Closes the inner side of a robot's hub motor, and turns with the wheel at 119 rpm. Distances in mm, inboard from the middle of the tyre.
- Hub: end face at 23, bore 112, outside 134, six M4 threads on a 122 circle.
- Bearing 6003 (35 outside, 10 wide) at 23 to 33, on a fixed 17 mm axle; it carries about half of the tyre's 740 N, and more when the tyre is pushed sideways.
- A magnetic encoder ring, 50 outside, 42 inside, 3.7 thick, stands on the inner side at 23. It must run true to the bearing.
- Brake disc, 4 thick, at 30 to 34, with a 44.2 square hole: 10 N m.
- The fixed brake body, 92 across, starts at 28, outside a radius of 27.5.
- Dust and damp mopping; 800 a year.

Bearing, hub and encoder must share one axis, so the part is a casting whose spigot, bearing seat and encoder recess are turned in one chucking. A356 casts well and is not magnetic, so it leaves the encoder's field alone. At 800 a year a permanent mould pays, where turning a 134 mm disc with a boss from solid would waste metal.

The rim is 4 mm thick and ends at 27 mm, 1 mm short of the brake body. The M4 screws lie outside the 92 mm brake, so that gap does not call for countersunk heads; they keep the turning face flush, so that it catches no lead or mop strand. A spigot of 111.92 mm centres the cover in the hub's bore.

The boss, 52 mm across, reaches to 35 mm. It holds the bearing in a seat 0.02 mm under size, with a lip behind it. Four flats milled at 44 mm drive the brake disc and leave 4.5 mm of wall over the bearing. The encoder ring sits in a recess 50.1 mm wide and 1.5 mm deep.

The model, in OpenSCAD:

```openscad
/*
Hub cover. Bedded on the hub in flange sealant.

z runs along the axle, outward from the middle of the tyre, so the brief's inboard distances are negative here.
*/

$fn = 192;
eps = 0.01;

TYRE_W = 46;
RIM_R = 67;
RIM_Z = TYRE_W / 2;
ROTOR_R = 56;
INNER_BEARING = [17, 35, 10];  // 6003
INNER_BEARING_Z = -33;
BEARING_TIGHT = 0.02;  // seats bored within 0.01: the outer rings turn under the load and are pressed in with retaining compound
COVER_SEAT_R = (INNER_BEARING[1] - BEARING_TIGHT) / 2;
COVER_T = 4;
COVER_SCREW_R = 61;
COVER_SCREW_N = 6;
COVER_SCREW_HOLE_R = 4.5 / 2;
COVER_SCREW_SINK_R = 9 / 2;
// the cover's boss drives the brake disc by four flats
BOSS_R = 26;
SQUARE = 44;
SQUARE_TO = -29;
ENCODER_R = 23;
ENCODER_W = 4;
// a recess in the cover, turned with the bearing seat, centres the ring
ENCODER_SEAT_R = ENCODER_R + ENCODER_W / 2 + 0.05;
ENCODER_SUNK = 1.5;

COVER_OUTSIDE = [
    [BOSS_R - 1, INNER_BEARING_Z - 2],
    [BOSS_R, INNER_BEARING_Z - 1],
    [BOSS_R, -RIM_Z - COVER_T],
    [RIM_R - 0.5, -RIM_Z - COVER_T],
    [RIM_R, 0.5 - RIM_Z - COVER_T],
    [RIM_R, -RIM_Z]
];
COVER_SPIGOT = [
    [ROTOR_R - 0.04, -RIM_Z],
    [ROTOR_R - 0.04, 2 - RIM_Z],
    [ROTOR_R - 0.5, 2.5 - RIM_Z]
];
COVER_INSIDE = [
    [53, 2.5 - RIM_Z],
    [52, ENCODER_SUNK - RIM_Z],
    [ENCODER_SEAT_R + 0.3, ENCODER_SUNK - RIM_Z],
    [ENCODER_SEAT_R, ENCODER_SUNK - 0.3 - RIM_Z],
    [ENCODER_SEAT_R, -RIM_Z],
    [18, -RIM_Z],
    [COVER_SEAT_R, -0.5 - RIM_Z],
    [COVER_SEAT_R, INNER_BEARING_Z],
    [15, INNER_BEARING_Z],
    [15, INNER_BEARING_Z - 2]
];

// Countersunk at z = 0, going up through the cover.
module screw_hole() {
    translate([0, 0, -eps]) {
        cylinder(h = COVER_T + 2 * eps, r = COVER_SCREW_HOLE_R);
        cylinder(h = COVER_SCREW_SINK_R - COVER_SCREW_HOLE_R + eps,
                 r1 = COVER_SCREW_SINK_R + eps, r2 = COVER_SCREW_HOLE_R);
    }
}

module cover() {
    difference() {
        rotate_extrude()
            polygon(concat(COVER_OUTSIDE, COVER_SPIGOT, COVER_INSIDE));

        for (i = [0 : 3])
            rotate([0, 0, i * 90])
                translate([SQUARE / 2, -BOSS_R, SQUARE_TO - 10])
                    cube([BOSS_R, 2 * BOSS_R, 10]);

        for (i = [0 : COVER_SCREW_N - 1])
            rotate([0, 0, i * 360 / COVER_SCREW_N])
                translate([COVER_SCREW_R, 0, -RIM_Z - COVER_T])
                    screw_hole();
    }
}

cover();
```
